When someone tugs a gripper's cable, the pull must stop at the frame and not reach the circuit board. The cable ends in a rubber sleeve, 7 mm across and 6.8 mm long, lying in a bed whose floor is 3 mm below the cable's axis. Your part presses on it from above and squeezes it to 6 mm.

On either side, 7 mm from the axis, stands a 5.5 mm boss. Its top is 3 mm above the axis, and it has a pilot hole for a 2.2 mm thread-forming screw with a 4.2 mm head. Expect a hand's tug now and then, in dry indoor use. The squeeze itself stays on the part for years. We build 1,500 grippers a year, with one of these in each.

The boss tops already lie 6 mm above the bed, so a flat plate screwed down on them gives the right squeeze without any bend or adjustment. I cut it by laser from 1.5 mm stainless 304 sheet and tumble the edges, so they don't cut the rubber. A stamping tool wouldn't pay at this volume.

The plate is 6 mm wide, a little less than the sleeve's length, and 20 mm long with round ends. Its two 2.5 mm holes are 14 mm apart and clear the 2.2 mm screws.

Steel keeps the squeeze where a plastic bar would slowly bend away. If the rubber pushed back with as much as 100 N, the middle would see 100 × 14 / 4 = 350 N·mm on a section modulus of 2.25 mm³. That is 156 MPa, below the steel's yield of about 205 MPa. The hold against a tug is still to be tested.

The model, in CadQuery:

```python
"""Cord clamp. z = 0 is its underside, which lies on the boss tops, 3 mm above the cable's axis; the cable runs along x."""

import cadquery as cq

SCREW_HOLE_D = 2.5
CLAMP_Y = 7
CLAMP_T = 1.5
CLAMP_W = 6

result = (
    cq.Workplane("XY")
    .slot2D(2 * CLAMP_Y + CLAMP_W, CLAMP_W, 90)
    .extrude(CLAMP_T)
    .cut(
        cq.Workplane("XY")
        .pushPoints([(0, -CLAMP_Y), (0, CLAMP_Y)])
        .circle(SCREW_HOLE_D / 2)
        .extrude(CLAMP_T)
    )
)
```
